Datum: the pivot axis, with z = 0 on the inner face of the sheet wall and z positive outward through it.

- Gives a hinge screw its thread in a thin steel wall. Two of them carry a small door.
- The wall is 1.21 mm thick and has a 4.5 mm hole. The part sits on the outer side for good.
- Hinge screw, entering from the inner side: 4 mm shoulder, drawn tight at z = 0; M3 thread from z = 1.5 to 7.
- A parallel front wall lies 4.09 mm from the axis, and a flange crosses at z = 8.08. Both get paint.
- Load: 27 N sideways from a hand leaning on the open door, plus the screw's own tension.
- 400 a year.

Sheet of 1.21 mm holds little more than two turns of M3, so the thread needs a body of its own. I turn it from S235 bar, which welds well, and drill and tap it in the same chucking.

A 4.4 mm spigot, as long as the wall is thick, centres the boss in its hole while two tacks are made. The screw's shoulder then bears on the spigot's end, so the clamping force stays within the boss.

The body is 5.8 mm high. With the spigot that makes 7.01 mm, enough for the whole thread, and leaves 1.07 mm to the flange. Its diameter is 7.5 mm, which keeps it 0.34 mm off the front wall before paint. Both rims of the body are chamfered by 0.3 mm.

The model, in CadQuery:

```python
"""Weld boss. Tapped M3 for a hinge screw. Its spigot sits in the sheet wall, and two tacks hold it.
Here z = 0 is the wall's outer face, which is z = 1.21 from the brief's datum; z runs the same way."""

import cadquery as cq

T = 1.21
M3 = 3
BOSS = (7.5, 5.8)
BOSS_SPIGOT = 4.4
CHAMFER = 0.3

boss = (
    cq.Workplane("XY")
    .circle(BOSS[0] / 2)
    .extrude(BOSS[1])
    .edges("%CIRCLE")
    .chamfer(CHAMFER)
    .faces("<Z")
    .workplane()
    .circle(BOSS_SPIGOT / 2)
    .extrude(T)
    .faces(">Z")
    .workplane()
    .hole(M3)
)

result = boss
```
